A toy puppy's tail wags freely, 12° each way, on an upright pivot. Please design the piece that holds the pivot's upper end and closes the hole in the back above it.

Measure from the pivot's axis and the top face of the tail's barrel. A 5.6 mm stub rises 2.3 mm from that face, with a 0.3 mm chamfer at its tip. The torso, made in two halves that close from the sides, has a domed pocket 19.5 mm across and 4.5 mm high under a 14 mm opening in its skin. From about 1 mm behind the axis the skin lies below the pocket's foot, and leaves the pocket open over the tail. The pocket's foot is centred 4.4 mm ahead of the axis and 1.6 mm up, and leans 9° further back than the pivot. From 0.3 mm below that foot a shelf 2.3 mm thick runs forward, starting 4.2 mm ahead of the axis, with a 4.35 mm hole 8.6 mm ahead of the axis, parallel to the pivot.

A child who lifts the toy by its tail puts 17 N sideways on the stub. We build 100,000 a year.

The piece is half bearing, half visible cap. Coloured ABS suits both, and moulding gives the dome and the bearing in one shot. I draw it from the mould along the pivot, so that bore and peg come out straight although the dome leans.

The dome is 1.4 mm thick and fills the pocket with 0.15 mm to spare. It is wider than the 14 mm opening, so the skin holds its front half in; the rear edge stands free over the tail. A boss inside starts 0.2 mm above the barrel, with a 5.8 mm bore for the stub. Below its chamfer the stub bears over 1.8 mm: 17 N / (5.6 × 1.8) = 1.7 MPa, which is little for ABS.

A round dome could spin in its pocket. A 4.2 mm peg through the shelf's hole stops that, and is caught when the torso closes, so no screw is needed. A 0.7 mm rib ties peg and boss together. The peg is cored with a 2.8 mm hole.

Thick spots would show on the dome as sink marks. A bore that ended flat, just above the stub, would leave the dome up to 3.2 mm thick there, and a peg's hole 1.1 mm shallower would leave 2.5 mm. So the bore's end slopes up, from 0.2 mm above the stub at the rear to 1.8 mm higher at the front, and the peg's hole runs up to the dome. That leaves about 1.4 mm over both, and 0.9 mm at the bore's rear edge. Where rib, boss and peg meet the dome, walls of 1.1 to 1.4 mm would show too: a visible skin of 1.4 mm allows about 60%, or 0.8 mm. So the rib is 0.7 mm thick at its lower edge, the boss 7.4 mm outside, and the peg's hole 2.8 mm wide; with their draft, all three meet the dome with about 0.8 mm. Only behind the bore is there no room to part boss and dome: their common wall is up to 2.2 mm thick, and may sink a little at the dome's rear edge. The thin boss carries the child's pull: 17 N, 3.5 mm below its root, on a section modulus of 25 mm³ makes 2.4 MPa.

CAD program (FreeCAD, mm):

```python
"""Tail mount. Drawn along the tail's pivot, with Z up and X rearward. The top face of the tail's barrel lies at Z = 5.3."""

import math
import FreeCAD as App
import Part
from FreeCAD import Vector

THIN_WALL = 1.4
DRAFT, BOSS_DRAFT = 1.5, 0.6
RIB = 0.7  # the rib's lower edge; it is thin, since it meets a visible skin
TAIL_ROOT = (50.8, 79.5)
TAIL_LEAN = 6
TAIL_PIN = 5.6
TAIL_SEATS = (-6, 5.3)
TAIL_STUBS = (-9, 7.6)
HOOD_AT = (47.1, 86.8)
HOOD_LEAN = 15
HOOD_R = 9.6
HOOD_HIGH = 4.4
HOOD_PEG = (-8.6, 0)
HOOD_PEG_D = 4.2
RUN = 0.2


def post(at, d, z0, z1, draft=0.0):
    """A round boss or hole, d across at z0, that widens by the draft on its way to z1."""
    base, way = Vector(*at, z0), Vector(0, 0, z1 - z0)
    long = abs(z1 - z0)
    if not draft:
        return Part.makeCylinder(d / 2, long, base, way)
    return Part.makeCone(d / 2, d / 2 + long * math.tan(math.radians(draft)), long, base, way)


def block(xs, ys, z0, z1, draft=0.0):
    """A rib or slot over xs and ys at z0, that widens by the draft on its way to z1."""
    (x0, x1), (y0, y1), grow = sorted(xs), sorted(ys), abs(z1 - z0) * math.tan(math.radians(draft))
    if not draft:
        return Part.makeBox(x1 - x0, y1 - y0, abs(z1 - z0), Vector(x0, y0, min(z0, z1)))
    wires = []
    for g, z in ((0, z0), (grow, z1)):
        points = [Vector(x0 - g, y0 - g, z), Vector(x1 + g, y0 - g, z), Vector(x1 + g, y1 + g, z), Vector(x0 - g, y1 + g, z)]
        wires.append(Part.makePolygon(points + points[:1]))
    return Part.makeLoft(wires, True, True)


UPRIGHT = App.Placement(Vector(0, 0, 0), App.Rotation(Vector(1, 0, 0), -90))
TAIL_IN_SIDE = App.Placement(Vector(*TAIL_ROOT, 0), App.Rotation(Vector(0, 0, 1), -TAIL_LEAN)) * UPRIGHT  # Z along the tail's pivot, X rearward
HOOD_IN_SIDE = App.Placement(Vector(*HOOD_AT, 0), App.Rotation(Vector(0, 0, 1), -HOOD_LEAN)) * UPRIGHT  # at the foot of the tail mount's dome
HOOD_IN_TAIL = TAIL_IN_SIDE.inverse() * HOOD_IN_SIDE


def hood(grow=0.0):
    """The dome of the tail mount."""
    ellipse = Part.Ellipse(Vector(HOOD_R + grow, 0, 0), Vector(0, 0, HOOD_HIGH + grow), Vector(0, 0, 0))
    start, end = math.radians(6), math.radians(87)
    foot, top = ellipse.value(start), ellipse.value(end)
    low = -0.5 * (grow < 0)
    corners = [top, Vector(0, 0, top.z), Vector(0, 0, low), Vector(foot.x + 0.22 * (foot.z - low), 0, low), foot]
    profile = Part.Wire([ellipse.toShape(start, end), *Part.makePolygon(corners).Edges])
    return Part.Face(profile).revolve(Vector(0, 0, 0), Vector(0, 0, 1), 360)


HOOD_PEG_Z = (HOOD_IN_TAIL.Base.z - 2.2, HOOD_IN_TAIL.Base.z + 1)  # through the shelf, along the tail's pivot

dome, foot = hood().transformed(HOOD_IN_TAIL.toMatrix()), TAIL_SEATS[1] + RUN
under_skin = hood(-0.5).fuse(post((0, 0), 2 * HOOD_R - 1.2, -0.2, -5)).transformed(HOOD_IN_TAIL.toMatrix())
slope = App.Placement(Vector(TAIL_PIN / 2 - 0.2, 0, TAIL_STUBS[1] + RUN), App.Rotation(Vector(0, 1, 0), 19))
under_slope = block((-8, 4), (-4, 4), -8, 0).transformed(slope.toMatrix())  # the bore's end clears the stub at the rear, and rises with the dome toward the front
bosses = [post((0, 0), TAIL_PIN + 1.8, foot, foot + 8, BOSS_DRAFT),
          post(HOOD_PEG, HOOD_PEG_D, HOOD_PEG_Z[0], foot + 8, BOSS_DRAFT),
          block((HOOD_PEG[0], 0), (-RIB / 2, RIB / 2), HOOD_PEG_Z[1], foot + 8, DRAFT)]

mount = dome.cut(hood(-THIN_WALL).transformed(HOOD_IN_TAIL.toMatrix()))
for boss in bosses:
    mount = mount.fuse(boss.common(under_skin)).removeSplitter()
mount = mount.cut(post((0, 0), TAIL_PIN + RUN, foot - 1, foot + 8).common(under_slope))
mount = mount.cut(post(HOOD_PEG, 2.8, HOOD_PEG_Z[0], HOOD_PEG_Z[1] + 2.1, -BOSS_DRAFT))

result = mount.removeSplitter()
Part.show(result)
```
